A 40 mm speaker sits behind the front panel of a vending machine, and its cone needs a guard that children can't poke through. A wire of 3 mm must not pass.

The panel has a round hole of 32 mm; take its centre as datum. Two M3 screws come from the front at 15 mm left and right of it, both 16 mm above, pass the panel and thread into the speaker's own ears. The guard goes under their heads, on the panel's face. Speech and jingles at 3 W must come through clearly. It will be wiped with a wet cloth every day. 200 a year.

Fingers and wires decide the holes, and the two screws decide the outline. The guard is a disc of 40 mm, which laps the panel's hole by 4 mm all round, with two ears of 11 mm diameter at the screws. Their holes are 3.4 mm for M3.

Sound passes 37 holes of 2 mm: one in the middle, then rings of 6, 12 and 18. The outermost ring ends at 30 mm diameter, so every hole lies over the opening. Together they open 116 mm², about 14% of it; whether speech is loud enough is to be tried. At least 2.5 mm of metal stays between holes, so the disc is hard to dent.

It is cut by laser from 1.5 mm steel DC01, which needs no die, then tumbled to take off the burrs and powder-coated against the wet cloth.

The part in FreeCAD (millimetres):

```python
"""Speaker grille."""

import math
import FreeCAD as App
import Part
from FreeCAD import Vector


def polar(r, angle):
    return r * math.cos(math.radians(angle)), r * math.sin(math.radians(angle))


def ring(d, count, start=0):
    return [polar(d / 2, start + 360 * k / count) for k in range(count)]


T = 1.5
CLEAR = {3: 3.4, 4: 4.5, 5: 5.5, 6: 6.6}  # ISO 273
SPEAKER_D = 40
SPEAKER_EARS = [(-15, 16), (15, 16)]
EAR_R = 5.5


def holes(points, d):
    return [Part.makeCylinder(d / 2, T, Vector(u, v, 0)) for u, v in points]


def arc(*points):
    return Part.Arc(*[Vector(u, v, 0) for u, v in points]).toShape()


# The ears' arcs meet the rim at half_angle either side of each ear's centre
R = SPEAKER_D / 2
ear_x, ear_y = SPEAKER_EARS[1]
reach = math.hypot(ear_x, ear_y)
ear_angle = math.degrees(math.atan2(ear_y, ear_x))
half_angle = math.degrees(math.acos((R**2 + reach**2 - EAR_R**2) / (2 * R * reach)))

right_low = polar(R, ear_angle - half_angle)
right_high = polar(R, ear_angle + half_angle)
left_high = polar(R, 180 - ear_angle - half_angle)
left_low = polar(R, 180 - ear_angle + half_angle)

outline = Part.Wire([
    arc(right_low, polar(reach + EAR_R, ear_angle), right_high),
    arc(right_high, (0, R), left_high),
    arc(left_high, polar(reach + EAR_R, 180 - ear_angle), left_low),
    arc(left_low, (0, -R), right_low),
])
grille = Part.Face(outline).extrude(Vector(0, 0, T))
grille = grille.cut(
    holes(SPEAKER_EARS, CLEAR[3])
    + holes([(0, 0), *ring(10, 6), *ring(19, 12), *ring(28, 18)], 2)
)

result = grille
Part.show(result)
```
